A router's vertical ball screw hangs from this part, which also holds its motor; we need 300 a year. Measure from the screw's axis, backward positive. The part sits on the top edge of an upright plate, 200 mm wide, that fills 28 to 52 mm back. Two ribs on its front, 22 mm wide at ±65 mm, carry the top edge forward to 6 mm. That edge has M8 threads at ±65 mm, 32 back, and at ±25 mm, 40 back, and 8 mm locating pins at ±45 mm, 40 back. Two 15 x 35 x 11 mm angular-contact bearings take 4.6 kN up or down, and must be clamped without play by a 58 mm round cap with three M4 screws on a 46 mm circle. The motor is 86 mm square, 132 mm back, and its body hangs below. It comes on a 10 mm plate that slides to tighten a belt, with M6 screws at ±56 mm, 35 mm before and behind the motor's axis.

Bearing seat, pin holes and motor threads must agree, so they share one milled plate of 6061-T6. The bearings set its thickness: a 3 mm lip below and 21.5 mm of bore for a 22 mm pair. The pair stands 0.5 mm proud, so the cap always clamps it. That makes 24.5 mm.

An upward thrust tips the plate about the upright's back edge. The two M8 screws at 32 mm then see about 4.4 kN each, from 4600 x 52/(2 x 20 + 2 x 12²/20), well within M8. Their heads are sunk 9 mm.

Behind the upright a notch 90 mm wide lets the motor hang through with 2 mm on each side. Two arms, 55 mm wide, are left for the motor plate's M6 threads. The front edge ends 3 mm past the cap.

CAD program (FreeCAD, mm):

```python
"""Top plate. Holds the ball screw's bearings on the z axis, and the Z motor behind them."""

import math
import FreeCAD as App
import Part
from FreeCAD import Vector

SIDES = (-1, 1)
PITCH = {3: 0.5, 4: 0.7, 5: 0.8, 6: 1.0, 8: 1.25, 12: 1.75, 16: 2.0}
CLEAR = {3: 3.4, 4: 4.5, 5: 5.5, 6: 6.6, 8: 9.0, 12: 13.5}
SINK = {5: 10, 6: 11, 8: 15}
LEAD_IN = 0.5
NIP = 0.5
DOWEL_D = 8
DOWEL_L = 20
CARRIAGE_W = 200
CARRIAGE_SINK = 9
TOP_FRONT, TOP_NOTCH, TOP_SCREWS = -32, (90, 85), [(-65, 32), (65, 32), (-25, 40), (25, 40)]
TOP_DOWELS = [(-45, 40), (45, 40)]
MOTOR_PLATE = (130, 100, 10)
MOTOR_SLOTS = (112, 70)
Z_BELT_CENTRES = 132
BEARING = (15, 21.4, 35, 11)
LIP = 3
LIP_HOLE = 30
THRUST_TOP = LIP + 2 * BEARING[3]
TOP_T = THRUST_TOP - NIP
BEARING_CAP_CIRCLE = 46

UP, DOWN = Vector(0, 0, 1), Vector(0, 0, -1)


def spots(points, z=0):
    return [Vector(x, y, z) for x, y in points]


def grid(w, h, x=0, y=0):
    return [(x + i * w / 2, y + j * h / 2) for i in SIDES for j in SIDES]


def ring_of(d, count, start):
    return [(d / 2 * math.cos(a), d / 2 * math.sin(a)) for a in (math.radians(start + 360 * k / count) for k in range(count))]


def block(x0, x1, y0, y1, z0, z1):
    return Part.makeBox(x1 - x0, y1 - y0, z1 - z0, Vector(x0, y0, z0))


def bore(part, places, d, depth, direction=DOWN):
    return part.cut([Part.makeCylinder(d / 2, depth, place, direction) for place in places])


def tap_blind(part, places, m, depth):
    """A thread of that depth, in a core hole that runs three pitches further."""
    part = bore(part, places, m, depth)
    return bore(part, places, core_drill(m), depth + 3 * PITCH[m])


def dowel_hole(part, places, direction):
    """Reamed for half a dowel, in a pilot hole that runs further."""
    part = bore(part, places, DOWEL_D, DOWEL_L / 2 + 1, direction)
    return bore(part, places, DOWEL_D - 0.2, DOWEL_L / 2 + 2, direction)


def core_drill(m):
    return round(m - PITCH[m], 1)


def counterbore(part, places, m, sink, depth):
    part = bore(part, places, CLEAR[m], depth)
    return bore(part, places, SINK[m], sink)


def seat(part, d, top, depth):
    """A bore on the z axis with a lead-in."""
    part = bore(part, [Vector(0, 0, top)], d, depth)
    return part.cut(Part.makeCone(d / 2, d / 2 + LEAD_IN, LEAD_IN, Vector(0, 0, top - LEAD_IN)))


def rounded(x, y, w, h, r, z0, z1):
    box = block(x - w / 2, x + w / 2, y - h / 2, y + h / 2, z0, z1)
    return box.makeFillet(r, [e for e in box.Edges if e.BoundBox.ZLength > (z1 - z0) / 2])


def cap_holes(z):
    return spots(ring_of(BEARING_CAP_CIRCLE, 3, 90), z)


def bearing_seat(part, top, d):
    """One bore for both bearings, down to a lip, with the holes of its cap."""
    part = seat(part, d, top, top - LIP)
    part = bore(part, [Vector(0, 0, LIP)], LIP_HOLE, LIP)
    return tap_blind(part, cap_holes(top), 4, 9)


back = Z_BELT_CENTRES + MOTOR_PLATE[1] / 2
part = block(-CARRIAGE_W / 2, CARRIAGE_W / 2, TOP_FRONT, back, 0, TOP_T)
part = part.cut(rounded(0, back, TOP_NOTCH[0], 2 * (back - TOP_NOTCH[1]), 9, 0, TOP_T))
part = bearing_seat(part, TOP_T, BEARING[2])
part = counterbore(part, spots(TOP_SCREWS, TOP_T), 8, CARRIAGE_SINK, TOP_T)
part = tap_blind(part, spots(grid(*MOTOR_SLOTS, 0, Z_BELT_CENTRES), TOP_T), 6, 13)
part = dowel_hole(part, spots(TOP_DOWELS), UP)

result = part
Part.show(result)
```
